Inside a hand-held grabber, a 1 mm stainless wire rope arrives level and has to turn downward by about 70° over this wheel. The rope's centre line arrives 7 mm above the axis of a fixed 3 mm steel pin, and the wheel runs in a slot at least 4.2 mm wide under a roof of 8.1 mm radius. Each squeeze moves 15 mm of rope there and back at about 98 N, for 50,000 squeezes in damp and grit without oil; 200,000 wheels a year are wanted.

The rope presses the wheel on its pin with 2 × 98 × sin 35° = 112 N. Over a 3 mm pin and a 4 mm long bore that is about 9 MPa, at a slow, part-turn movement. Acetal suits this because it runs dry on steel and hardly swells in the wet. The bore is 3.2 mm, a free running fit.

The groove puts the rope's centre at 7 mm radius. Its bottom is rounded to about 0.67 mm, a little more than the rope's own 0.5 mm, so the rope is supported without being pinched. The flanges stand at 7.7 mm radius, which leaves 0.4 mm to the roof: a slack 1 mm rope can't slip through.

The wheel is injection moulded, parted through its axis so that the groove comes free, with a side pin for the bore.

The part in OpenSCAD (millimetres):

```openscad
// Pulley.

$fn = 96;

RUN_D = 3.2;
ROPE_D = 1;
ROPE_HOLE_D = 1.3;
PULLEY_R = 7.7;
PULLEY_HALF = 2;
PITCH_R = 7;

root = PITCH_R - ROPE_D / 2;

// Rope groove: an arc through the root and both edges of the rope hole
groove_depth = PITCH_R - root;
groove_r = (pow(groove_depth, 2) + pow(ROPE_HOLE_D / 2, 2)) / (2 * groove_depth);
groove_angle = atan2(ROPE_HOLE_D / 2, groove_r - groove_depth);
groove_steps = 32;

module profile() {
    groove = [
        for (i = [0 : groove_steps])
            let (a = groove_angle * (2 * i / groove_steps - 1))
            [root + groove_r * (1 - cos(a)), groove_r * sin(a)]
    ];

    polygon(concat(groove, [
        [PULLEY_R, 0.8],
        [PULLEY_R, PULLEY_HALF - 0.25],
        [RUN_D / 2, PULLEY_HALF],
        [RUN_D / 2, -PULLEY_HALF],
        [PULLEY_R, -(PULLEY_HALF - 0.25)],
        [PULLEY_R, -0.8]
    ]));
}

module pulley() {
    rotate_extrude()
        profile();
}

pulley();
```
